A rail car for 7 t steel coils runs on two of these, each turning with a wheel at either end. Measured from the middle outward on both sides, spherical roller bearings of 55 mm bore and 31 width begin at 160 and are pushed on from the ends, keyless locking assemblies of 55 bore hold the wheels between 233 and 267, the rail presses at 256.5, and nothing may stand out past the wheels at 277. With the coil set down off centre a wheel carries 24 kN; the driven one of the two also passes 170 N m from wheel to wheel, each makes some 600,000 loaded turns in 15 years among scale and oil, and 24 a year are required.

Bending in rotation decides this part. The rail presses 256.5 − 175.5 = 81 mm outside the bearing's middle, so the moment is 24,000 × 81 = 1.94 kN m. On the journal of 55 that is 119 MPa, reversed at every turn.

The inner end of the bearing seat is the critical place. It runs into its shoulder with a ground fillet of R1.5. The notch still roughly doubles the stress, so I use 42CrMo4 bar, bought quenched and tempered; the life is to be tested.

- **Shoulders:** 64 across and 10 long, they locate the bearings at 160.
- **Middle:** 60 across, where the same moment gives only 92 MPa.
- **Seats:** the bearings press on 55.02. The wheel seats outside them are 54.96, so the bearings slide over these freely.
- **Length:** 540, which ends 3 beyond the locking assemblies and 7 inside the wheels' faces.

It is turned, then seats and fillets are ground between centres.

The model, in OpenSCAD:

```openscad
// Axle. The journals run into their shoulders with a ground fillet. stock: what is left on their diameter for grinding.

$fn = 192;

SIDE_IN = 160;
CENTRE_D = 8;
CENTRE_DEPTH = CENTRE_D / 2 / tan(30);
AXLE_D = 60;
JOURNAL_D = 55;
AXLE_L = 540;
BEARING_SEAT_D = JOURNAL_D + 0.02;  // shaft seat 22211, m5
WHEEL_SEAT_D = JOURNAL_D - 0.04;    // locking shaft 55, h8
BEARING_W = 31;
BEARING_CORNER = 1.5;
SHOULDER_D = 64;  // abutment of a 22211
SHOULDER_L = 10;
SHOULDER_RAMP = 6;
BEARING_Y = SIDE_IN;

stock = 0;

end = AXLE_L / 2;
seat_end = BEARING_Y + BEARING_W;
shoulder = BEARING_Y - SHOULDER_L;
seat = BEARING_SEAT_D + stock;
journal = WHEEL_SEAT_D + stock;

// Fillet between a shoulder's face at z and the smaller diameter d above it, as corners (diameter, z).
function corner_fillet(d, z, radius) =
    [for (a = [270 : -7.5 : 180]) [d + 2 * radius * (1 + cos(a)), z + radius * (1 + sin(a))]];

// Half section of a turned piece, from corners (diameter, z).
module section(corners) {
    polygon([for (c = corners) [c[0] / 2, c[1]]]);
}

module half_axle() {
    section(concat(
        [
            [0, 0],
            [AXLE_D, 0],
            [AXLE_D, shoulder - SHOULDER_RAMP],
            [SHOULDER_D, shoulder],
            [SHOULDER_D, BEARING_Y]
        ],
        corner_fillet(seat, BEARING_Y, BEARING_CORNER),
        [
            [seat, seat_end],
            [journal, seat_end],
            [journal, end - 1 - stock / 2],
            [WHEEL_SEAT_D - 2, end],
            [CENTRE_D, end],
            [0, end - CENTRE_DEPTH]
        ]
    ));
}

rotate_extrude() {
    half_axle();
    mirror([0, 1]) half_axle();
}
```
